The waist of our robot arm is driven by a motor beside the axis. I need the large wheel that takes this drive to the reducer in the middle; cables pass through its centre.

Its mate is a pinion of module 1.5 with 29 teeth, 18 mm wide, at 108.75 mm centre distance. The reduction is 4:1, and the pinion runs at up to 3,000 rpm.

The wheel sits on the reducer's input: a flat face 92 mm across, which is the datum, with a spigot of 63.96 mm standing 5 mm high, and six M5 threads, evenly spaced on a 78 mm circle. The pinion's teeth reach from 2 mm below the datum to 16 mm above it. The housing leaves 184 mm in diameter and 19 mm above the datum.

Peak torque on the wheel is 50 Nm, reversing. The pair may have 0.1 mm of play at the teeth, since play shows at the tool. It runs in grease. 300 a year.

Four times 29 teeth is 116, and 1.5 × (29 + 116) / 2 gives the 108.75 mm asked for. The tips come to 177 mm, inside the 184 mm housing.

At 50 Nm the teeth carry 50 / 0.087 = 575 N. On a face 14 mm wide that is about 60 MPa at the root, so strength is no issue. Wear is, because wear becomes play. The wheel is therefore 16MnCr5: turned, hobbed, case-hardened, and ground to remove the distortion of hardening. Each tooth is 0.05 mm thinner than nominal, which with a like pinion makes 0.1 mm.

The 64 mm bore centres it on the spigot. Inside 140 mm the web is only 8 mm thick, so the six M5 heads, 5 mm high, lie 1 mm below the wheel's upper face and can't touch the housing. That recess also takes weight out of a part that reverses often, and leaves a full-width rim 15 mm deep under the teeth.

The part in build123d (millimetres):

```python
"""Centre gear. Its lower face, which lies on the reducer's input (the datum), is at z = 246."""

import math
from dataclasses import dataclass, replace
from build123d import *

TOP = Plane.XY
LEAD = 0.5  # lead-in chamfers
PITCH = {3: 0.5, 4: 0.7, 5: 0.8, 6: 1, 8: 1.25, 10: 1.5, 12: 1.75, 16: 2, 20: 2.5}
TAP_DRILL = {3: 2.5, 4: 3.3, 5: 4.2, 6: 5, 8: 6.8, 10: 8.5, 12: 10.2, 16: 14, 20: 17.5}
CLEARANCE = {3: 3.4, 4: 4.5, 5: 5.5, 6: 6.6, 8: 9, 10: 11, 12: 13.5, 16: 18, 20: 22}
COUNTERBORE = {3: 6.5, 4: 8, 5: 10, 6: 11, 8: 15, 10: 18, 12: 20, 16: 32}
DRILL_POINT = 140


def polar(radius, angle, centre=(0, 0)):
    return centre[0] + radius * math.cos(math.radians(angle)), centre[1] + radius * math.sin(math.radians(angle))


def circle_of(count, d, first=0):
    return [polar(d / 2, first + 360 * k / count) for k in range(count)]


def stepped(start, *steps, lead=LEAD, bore=False):
    """The (diameter, w) line through steps of (diameter, end), with a lead-in at both ends."""
    line = [point for (d, end), begin in zip(steps, [start, *(end for _, end in steps)]) for point in ((d, begin), (d, end))]
    (d0, w0), (d1, w1), off = line[0], line[-1], 2 * lead * (1 if bore else -1)
    return [(d0 + off, w0), (d0, w0 + lead), *line[1:-1], (d1, w1 - lead), (d1 + off, w1)] if lead else line


@dataclass(frozen=True)
class Holes:
    """Like holes from w = mouth to w = end; thread is the tapped length."""

    at: Plane
    points: list
    d: float
    mouth: float
    end: float
    thread: float = 0
    kind: str = "drilled"  # or "flat", "reamed"

    @property
    def way(self):
        return math.copysign(1, self.mouth - self.end)

    def places(self, w):
        return [self.at.location * Pos(u, v, w) * Rot(90 - 90 * self.way, 0, 0) for u, v in self.points]

    def threads(self):
        ends = [[tuple(place.position) for place in self.places(w)] for w in (self.mouth, self.mouth - self.way * self.thread)]
        return [{"male": False, "d": self.d, "pitch": PITCH[self.d], "from": a, "to": b} for a, b in zip(*ends)]


@dataclass(frozen=True)
class Bolts:
    """Like cap screws whose heads bear at w = head, and whose tapped holes begin at w = face."""

    at: Plane
    points: list
    d: int
    length: int
    head: float
    face: float

    @property
    def way(self):
        return math.copysign(1, self.head - self.face)

    def on(self, place):
        return replace(self, at=Plane(place * self.at.location))

    def tapped(self, through=0):
        thread = through + 2 * PITCH[self.d] if through else math.ceil(self.length - abs(self.head - self.face) + 2 * PITCH[self.d])
        return Holes(self.at, self.points, self.d, self.face, self.face - self.way * (thread + 2 * PITCH[self.d]), thread)

    def cleared(self, above=0):
        return Holes(self.at, self.points, CLEARANCE[self.d], self.head + self.way * above, self.face - self.way * 0.5)

    def sunk(self, depth):
        return Holes(self.at, self.points, COUNTERBORE[self.d], self.head + self.way * depth, self.head, kind="flat")

    def places(self, frame):
        return [frame * place for place in self.cleared().places(self.head)]


J1_MODULE = 1.5
J1_GEAR_TEETH = 116
BACKLASH = 0.1
GEAR_LOW = 246
GEAR_W = 14
GEAR_BORE = 64
GEAR_BOLTS = Bolts(TOP, circle_of(6, 78), 5, 16, GEAR_LOW + 8, GEAR_LOW)


def spun(line, bore=None, at=TOP, centre=(0, 0)):
    """The solid between an outer line and a bore, both of (diameter, w)."""
    points = [(d / 2, 0, w) for d, w in line + (bore or [(0, line[0][1]), (0, line[-1][1])])[::-1]]
    points += [] if points[-1][2] == points[0][2] else [(0, 0, line[0][1])]
    return Solid.revolve(Face(Wire.make_polygon(points)), 360, Axis.Z).moved(at.location * Pos(*centre))


def turned(line, bore=None, at=TOP, centre=(0, 0), mode=Mode.ADD):
    add(spun(line, bore, at, centre), mode=mode)


def drill(*sets):
    for holes in sets:
        depth, d = abs(holes.mouth - holes.end), TAP_DRILL[holes.d] if holes.thread else holes.d
        point = [] if holes.kind == "flat" else [(0, 0, -depth - d / 2 / math.tan(math.radians(DRILL_POINT / 2)))]
        thread = [(holes.d / 2, 0, 0), (holes.d / 2, 0, -holes.thread), (d / 2, 0, -holes.thread)] if holes.thread else [(d / 2, 0, 0)]
        tool = Solid.revolve(Face(Wire.make_polygon([(0, 0, 0), *thread, (d / 2, 0, -depth), *(point or [(0, 0, -depth)])])), 360, Axis.Z)
        add([tool.moved(place) for place in holes.places(holes.mouth)], mode=Mode.SUBTRACT)


def involute(module, teeth, count=5):
    """One flank, root to tip, as (radius, angle from the tooth's middle); 20 degrees of pressure."""
    pitch, pressure = module * teeth / 2, math.radians(20)
    base, root, tip = pitch * math.cos(pressure), pitch - 1.25 * module, pitch + module
    unwound = lambda r: math.tan(a := math.acos(min(base / r, 1))) - a
    half = (math.pi * module / 2 - BACKLASH / 2) / (2 * pitch) + unwound(pitch)
    radii = [max(base, root) + (tip - max(base, root)) * (k / (count - 1)) ** 1.3 for k in range(count)]
    return [(r, math.degrees(half - unwound(r))) for r in [root] * (root < base) + radii]


def toothed(module, teeth, plane):
    """A spur gear's outline, with a tooth on +x."""
    flank, edges = involute(module, teeth), []
    for k in range(teeth):
        up, down, after = ([plane.from_local_coords(polar(r, 360 * (k + j) / teeth + way * a)) for r, a in flank] for j, way in ((0, -1), (0, 1), (1, -1)))
        edges += [Edge.make_spline(up), Edge.make_line(up[-1], down[-1]), Edge.make_spline(down[::-1]), Edge.make_line(down[0], after[0])]
    return Face(Wire(edges))


GEAR_BORE_LINE = stepped(GEAR_LOW, (GEAR_BORE, GEAR_BOLTS.head), (140, GEAR_LOW + GEAR_W), bore=True)

with BuildPart() as part:
    extrude(toothed(J1_MODULE, J1_GEAR_TEETH, TOP.offset(GEAR_LOW)), GEAR_W, dir=(0, 0, 1))
    turned(GEAR_BORE_LINE, mode=Mode.SUBTRACT)
    drill(GEAR_BOLTS.cleared())

result = part.part
```
